At the front of a drill rig, the lock nuts of two pivot pins face each other across the centre line, where falling rock and mud can reach them. A removable guard is needed in front of them, 25 a year. Take as datum the centre line, the top of the plate that carries the guard, and the axis of the cross beam below it. The plate ends 70 mm forward and has two M10 threads 30 mm forward, 100 mm either side. The pivot lugs reach 349 mm forward and lie between 19 and 209 mm below the plate's top; their inner faces are 135 mm from the centre line. The column's feet swing past 166 mm from the centre line. Fitters remove the guard underground with hand tools.

The guard must enclose the lugs' inner ends yet miss the swinging feet. At 300 mm wide it covers both nuts and leaves 16 mm to the foot on each side.

It is one strip of 6.35 mm S235, cut flat and bent twice on the brake. The top flange rests on the plate, the front drops 255 mm inside, and a lip returns underneath. The inner front face stands 365 mm forward, 16 mm clear of the lugs, and the lip lies 46 mm below them. The inside bend radius is 25 mm, about four times the thickness, which mild steel takes without cracking.

The lip stops 230 mm forward, so mud can fall out behind it. Two 11 mm holes take M10 bolts from above, and the guard then draws off forward.

CAD program (CadQuery, mm):

```python
"""Nose cover. x = 0 on the cross beam's axis, forward is -x; y = 0 on top of the plate; z runs across, with the centre line at z = 150."""

import cadquery as cq

SIDES = (-1, 1)
T6 = 6.35
CLEAR = {4: 4.5, 6: 6.6, 8: 9, 10: 11, 12: 13.5, 16: 17.5, 20: 22, 24: 25}
INSIDE = 25
OUTSIDE = INSIDE + T6

# The section of a sheet that is bent along a path.
cover = (
    cq.Workplane("XY")
    .moveTo(0, 0)
    .lineTo(-365 + INSIDE, 0)
    .tangentArcPoint((-INSIDE, -INSIDE))
    .lineTo(-365, -255 + INSIDE)
    .tangentArcPoint((INSIDE, -INSIDE))
    .lineTo(-230, -255)
    .lineTo(-230, -255 - T6)
    .lineTo(-365 + INSIDE, -255 - T6)
    .tangentArcPoint((-OUTSIDE, OUTSIDE))
    .lineTo(-365 - T6, -INSIDE)
    .tangentArcPoint((OUTSIDE, OUTSIDE))
    .lineTo(0, T6)
    .close()
    .extrude(300)
)

holes = (
    cq.Workplane("XZ")
    .pushPoints([(-30, 150 + s * 100) for s in SIDES])
    .circle(CLEAR[10] / 2)
    .extrude(-T6)
)

result = cover.cut(holes)
```
